- Insulates an earthed aluminium plate in a small oven from electrodes at 15 kV. It must pass 38 W of heat.
- Datum: the chamber's lower right corner, seen from the front; u left, v up, mm.
- Chamber mouth (u, v, radius), walls 0.5 closer at the plate: (0, 0, 30) (167, 0, 6) (167, 215, 40) (230, 270, 30) (230, 375, 40) (0, 375, 50).
- From u 93 to 167 the chamber has no lower wall: the electrodes' seat, fitted after the plate, closes it at v = 0.
- The plate's edge lies 2 inside the mouth.
- Near the electrodes the plate is cut away below (52, 0) (100, 37) (167, 37).
- Pegs, 5.2: (75, 27) (102, 155) (22, 205) (22, 310) (92, 325) (37, 100).
- Bushes, 8: (177, 348) (30, 65) (102, 95).
- Screw heads up to 7.6, clamping and earthing the metal: (68, 245) (92, 245) (52, 221) (108, 221) (52, 269) (108, 269).
- 4.2 screws: (147, 125) (17, 125) (82, 357).
- M3 screws: (157, 320) (197, 320) (10, 37) (50, 37).
- Plate up to 81 °C; 500 a year.

The film must stop current and still let heat through. PET insulates well, stands 81 °C and is thin: at 0.38 mm over about 0.07 m², 38 W cost only 38 x 0.00038/(0.2 x 0.07) = 1 K. Its hold against 15 kV is still to be tested.

It covers the whole chamber and runs on across the plate's cut-away, so the metal edge nearest the electrodes isn't left bare. Its outline lies 1.2 mm inside the chamber's mouth, which leaves 0.7 mm to the walls at that depth. Over 375 mm the die may cut about 0.25 mm long and the moulded chamber come out about 0.4 mm short, together 0.65 mm against 1.4 mm of play. An inset of 0.6 mm would leave only 0.2 mm of play, so the film could be 0.45 mm too long and buckle off the plate. Silicone can seal the 0.7 mm at the walls and the 1.2 mm at the electrodes' seat, and the film still overlaps the plate's edge by 0.8 mm.

Six holes of 9 mm let the clamping screws' heads bear on metal. Film under them would creep, loosen the clamp and break the earth contact. The bushes also get 9 mm, the pegs 5.5 mm, and the other screws 4.5 and 3.4 mm.

A steel-rule die cuts the outline and all 22 holes in one stroke, so they can't shift against each other.

The part in CadQuery (millimetres):

```python
"""Plate film, drawn where it sits in the product: x to the back, y left, z up. The brief's datum is at y -252, z 355."""

import cadquery as cq


def span(size, middle=0):
    return middle - size / 2, middle + size / 2


HEAT_PLATE = 3.04
FILM = 0.38  # the heat plate's facing
OVEN_FLOOR = 104
CHAMBER = [(-85, 355, 6), (-85, 570, 40), (-22, 625, 30), (-22, 730, 40), (-252, 730, 50), (-252, 355, 30)]  # y, z, corner radius
INNER_CORNER = (-85, 570)
INSET = 1.2  # the walls lean in 0.5 by this depth, which leaves 0.7 for the die's and the moulding's errors
HEAT_FACE = OVEN_FLOOR - HEAT_PLATE

# Places on the plate, as (y, z)
PELTIER = (-172, 600)
BLOWERS = [(-75, 675), (-222, 392)]
AIR_PROBE = (-150, 450)
OVEN_BUSHES = [*[(y, z + 28) for y, z in BLOWERS], AIR_PROBE]
COMB = (-177, 382)
COMB_HOLES = [COMB, (-150, 510), (-230, 560), (-230, 665), (-160, 680), (-215, 455)]  # longer arrays have more combs
SPACER_SCREWS = [(y, PELTIER[1]) for y in span(24, PELTIER[0])]
SINK_SCREWS = [(y, z) for y in span(56, PELTIER[0]) for z in span(48, PELTIER[1])]
HEAT_PLATE_SCREWS = [(-105, 480), (-235, 480), (-170, 712)]
BLOWER_SCREWS = [(u, z) for y, z in BLOWERS for u in span(40, y)]

film = (
    cq.Workplane("YZ", origin=(HEAT_FACE + FILM, 0, 0))
    .polyline([(y, z) for y, z, _ in CHAMBER])
    .close()
    .offset2D(-INSET, "intersection")
    .extrude(-FILM)
)

# The inset tightens the outer corners and widens the inner one
for y, z, radius in CHAMBER:
    corner = cq.selectors.NearestToPointSelector((HEAT_FACE + FILM / 2, y, z))
    film = film.edges(corner).fillet(radius + INSET if (y, z) == INNER_CORNER else radius - INSET)

result = (
    film
    .pushPoints(COMB_HOLES).hole(5.5)
    .pushPoints(OVEN_BUSHES).hole(9)
    .pushPoints(SPACER_SCREWS + SINK_SCREWS).hole(9)  # these heads bear on the metal
    .pushPoints(HEAT_PLATE_SCREWS).hole(4.5)
    .pushPoints(BLOWER_SCREWS).hole(3.4)
)
```
